Between a robot's shoulder pitch drive and the fork that holds its arm we need a hub. Zero is the middle of the shoulder, x outward along the pitch axis, z up.

- Drive: output face at x -90, with a 20 mm pilot 3 high, and six M4 threads and two 4 mm dowels on a 38 mm circle. The dowels are above and below the axis, midway between screws, and stand out 5 mm. Peak torque 57 N m.
- Fork cheeks: against planes y ±39.5, with M5 screws at x -54, z ±11, and 5 mm dowels at z ±21.
- Shoulder covers: M3 screws at x -54, y ±17, on planes z ±26.
- Arm root: sweeps a 42 mm radius about the y axis.
- Chest cover: the hub passes through its 58 mm hole, near x -75.

A 4.8 mm cable comes out of the drive's centre and has to turn down in front of the arm root. One for each shoulder, ten a year.

I mill the hub from one block of 7075: a round neck, 52 mm in diameter, and a cross bar 14 mm thick, 79 wide and 52 high. The neck clears the chest cover by 3 mm all round, and the bar's face at x -47 stays 5 mm off the arm root.

The drive's dowels carry 57 / 0.038 = 1.5 kN each at peak. On 4 × 5 mm that presses with 75 MPa, which is why I take the stronger alloy.

The six M4 screws go through all 43 mm, with countersunk heads on the fork's side. They can be reached there until the arm goes in, and nothing stands out toward the arm root.

The cable comes through a 13 mm bore and turns in a slot 8.8 mm wide and 11 deep, which just fits between the screw heads. The slot runs over the full height, so the same hub, turned upside down, serves the other shoulder.

The part in CadQuery (millimetres):

```python
"""Shoulder hub."""

from math import cos, radians, sin
import cadquery as cq


def circle_of(count, d, first=0):
    return [(d / 2 * cos(radians(first + 360 * k / count)), d / 2 * sin(radians(first + 360 * k / count))) for k in range(count)]


SHOULDER_X = 256
SLIP = 0.03
LEAD = 0.5
N7_UNDER = 0.01
PITCH = {3: 0.5, 5: 0.8}
CLEAR = {4: 4.5}
SUNK_HEAD = 2.24  # ISO 10642, times the thread's diameter
GEAR, OUT_PCD, OUT_M, OUT_PIN = 30, 38, 4, 4
TUBE_BORE = 13
PILOT = 20
PILOT_H = 3
DOWEL_IN = 5
FRAME_OUT = 136
FORK = 39.5
HUB_X, HUB_BAR, HUB_HALF = FRAME_OUT + GEAR - SHOULDER_X, (-61, -47), 22
HUB_SCREWS, HUB_DOWELS, HUB_DOWEL_D, POD_POST = [(-54, z) for z in (-11, 11)], [(-54, z) for z in (-21, 21)], 5, (-54, 17)


def block(x0, x1, y0, y1, z0, z1):
    """A box between six planes."""
    return cq.Workplane("XY").box(x1 - x0, y1 - y0, z1 - z0, centered=False).translate((x0, y0, z0))


def drill(points, out, profile):
    """Holes of the profile (diameter, depth) at each point, from the side that out points to."""
    outline = [(0, 0), *[(d / 2, -depth) for d, depth in profile]]
    if profile[-1][0]:
        outline.append((0, -profile[-1][1]))
    tool = cq.Workplane("XZ").polyline(outline).close().revolve(360, (0, 0, 0), (0, 1, 0)).val()
    return cq.Compound.makeCompound([tool.moved(cq.Plane(origin=p, normal=out).location) for p in points])


def seat(d, depth, through, to):
    """A reamed or bored seat with its lead-in, and a smaller hole on through the shoulder."""
    return [(d + 2 * LEAD, 0), (d, LEAD), (d, depth), (through, depth), (through, to)]


def reamed(d, depth):
    """A blind reamed hole with its lead-in; its drill goes deeper."""
    core = round(d - 0.3, 1)
    return [*seat(d, depth, core, depth + 0.5), (0, depth + 0.5 + 0.3 * core)]


def dowel_seat(d, depth):
    """The hole that a dowel of the other piece slides into."""
    return reamed(d + SLIP, depth + 0.5)


def tapped(m, depth):
    core, end = round(m - PITCH[m], 1), depth + 2 * PITCH[m] + 0.5
    return [(m, 0), (m, depth), (core, depth), (core, end), (0, end + 0.3 * core)]


def sunk(m, depth):
    return [(SUNK_HEAD * m, 0), (CLEAR[m], (SUNK_HEAD * m - CLEAR[m]) / 2), (CLEAR[m], depth)]


thick = HUB_BAR[1] - HUB_X
out_holes = [(HUB_BAR[1], y, -x) for x, y in circle_of(6, OUT_PCD, 30)]
out_dowels = [(HUB_X, y, -x) for x, y in circle_of(2, OUT_PCD)]

part = (
    cq.Workplane("YZ", origin=(HUB_X, 0, 0))
    .circle(26)
    .extrude(HUB_BAR[0] - HUB_X)
    .union(block(*HUB_BAR, -FORK, FORK, -HUB_HALF - 4, HUB_HALF + 4))
    .cut(drill([(HUB_X, 0, 0)], (-1, 0, 0), seat(PILOT, PILOT_H + 0.5, TUBE_BORE, thick)))
    .cut(drill(out_holes, (1, 0, 0), sunk(OUT_M, thick)))
    .cut(drill(out_dowels, (-1, 0, 0), dowel_seat(OUT_PIN, DOWEL_IN)))
    .cut(block(HUB_BAR[0] + 3, HUB_BAR[1], -4.4, 4.4, -30, 30))  # the cable turns down here
)
for s in (1, -1):
    part = (
        part.cut(drill([(x, s * FORK, z) for x, z in HUB_SCREWS], (0, s, 0), tapped(5, 11.5)))
        .cut(drill([(x, s * FORK, z) for x, z in HUB_DOWELS], (0, s, 0), reamed(HUB_DOWEL_D - N7_UNDER, DOWEL_IN)))
        .cut(drill([(POD_POST[0], k * POD_POST[1], s * (HUB_HALF + 4)) for k in (1, -1)], (0, 0, s), tapped(3, 6.5)))
    )

result = part
```
